Beside a small slide lies an open bay with a motor and wires in it. This part covers the top and the outer side. Datum: the middle of the slide's underside, which stands on the bench; x along the slide, y toward the bay, z up.

- Slide body: side face at y 18, top at z 15, x −30 to 30. Its carriage passes at y 17.5 and reaches z 21.
- End blocks carry ledges for the cover at z 19.7, out to x −39 and 36. The ledges begin at y 19.4; nearer the slide the blocks stand up to z 20.5.
- Motor: 16 mm diameter, axis at y 30.8, z 10.5.
- Outer seat: y 41.2, with M1.6 threads behind it at x −36 and x 33, z 3.8.
- Samples may overhang the bay at z 21, so nothing may be higher than z 20.8. Width limit: y 45.
- Technicians take it off to reach the motor's plug.
- 600 a year, no press tools.

Between the ledges at z 19.7 and the limit at 20.8 there is room only for thin sheet. I use 0.8 mm stainless 304, laser-cut and folded twice on a brake, so no tool is needed. Its top lies at z 20.5, and the motor, up to z 18.5, stays 1.2 mm below the sheet.

The outer side runs down to z 0.3 and takes both screws, so the cover lifts straight up once they are out. On the slide's side a short lip goes down to z 12. It overlaps the body by 3 mm, which closes the gap and stops the long edge from being pushed in toward the carriage.

The lip runs only between the end blocks, with 0.1 mm of play at each, while the top goes on over the ledges. Inside bend radii are 0.8 mm, equal to the sheet.

The part in FreeCAD (millimetres):

```python
"""Motor cover."""

import FreeCAD as App
import Part
from FreeCAD import Vector
import math

HEIGHT = 21
BLOCK_BOTTOM, BLOCK_TOP = 0.3, 20.5  # only the slide's body touches the bench
CORNER_R = 1
CLEAR = {1.6: 1.8, 2: 2.2, 2.5: 2.7, 3: 3.4}
BASE_X = 30
BASE_Y = 18
SPLIT_X = 36
WIDTH_Y = 42
COVER_X = -39
SHEET = 0.8
BEND_R = 0.8
COVER_SCREWS = [(-36, 3.8), (33, 3.8)]
COVER_LIP_Z = 12
COVER_GAP = 0.1


def outline(points, radii):
    """A face from its square corners and the radius of each."""
    starts, mids, ends = [], [], []
    for i, (p, r) in enumerate(zip(points, radii)):
        u = (points[i - 1] - p).normalize()
        v = (points[(i + 1) % len(points)] - p).normalize()
        starts.append(p + u * r)
        mids.append(p + (u + v) * (r * (1 - math.sqrt(0.5))))
        ends.append(p + v * r)
    edges = []
    for i, r in enumerate(radii):
        edges.append(Part.LineSegment(ends[i - 1], starts[i]).toShape())
        if r:
            edges.append(Part.Arc(starts[i], mids[i], ends[i]).toShape())
    return Part.Face(Part.Wire(edges))


def bent(points, x):
    """The section of a bent sheet, from the corners of its outer face and then of its inner face."""
    n = len(points) // 2
    radii = [0] + [BEND_R + SHEET] * (n - 2) + [0, 0] + [BEND_R] * (n - 2) + [0]
    return outline([Vector(x, y, z) for y, z in points], radii)


lip, inner_y, inner_z = BASE_Y + SHEET, WIDTH_Y - SHEET, BLOCK_TOP - SHEET
outer = [(BASE_Y, COVER_LIP_Z), (BASE_Y, BLOCK_TOP), (WIDTH_Y, BLOCK_TOP), (WIDTH_Y, BLOCK_BOTTOM)]
inner = [(inner_y, BLOCK_BOTTOM), (inner_y, inner_z), (lip, inner_z), (lip, COVER_LIP_Z)]
x0, x1 = COVER_X + COVER_GAP, SPLIT_X - COVER_GAP
cover = bent(outer + inner, x0).extrude(Vector(x1 - x0, 0, 0))

# the lip runs between the blocks only
lip_x = BASE_X - COVER_GAP
plan = outline(
    [
        Vector(x0, WIDTH_Y + 1, 0),
        Vector(x0, lip + BEND_R, 0),
        Vector(-lip_x, lip + BEND_R, 0),
        Vector(-lip_x, 0, 0),
        Vector(lip_x, 0, 0),
        Vector(lip_x, lip + BEND_R, 0),
        Vector(x1, lip + BEND_R, 0),
        Vector(x1, WIDTH_Y + 1, 0),
    ],
    [0, CORNER_R, 0, 0, 0, 0, CORNER_R, 0],
)
cover = cover.common(plan.extrude(Vector(0, 0, HEIGHT)))

for x, z in COVER_SCREWS:
    cover = cover.cut(Part.makeCylinder(CLEAR[1.6] / 2, SHEET, Vector(x, WIDTH_Y, z), Vector(0, -1, 0)))

result = cover.removeSplitter()
Part.show(result)
```
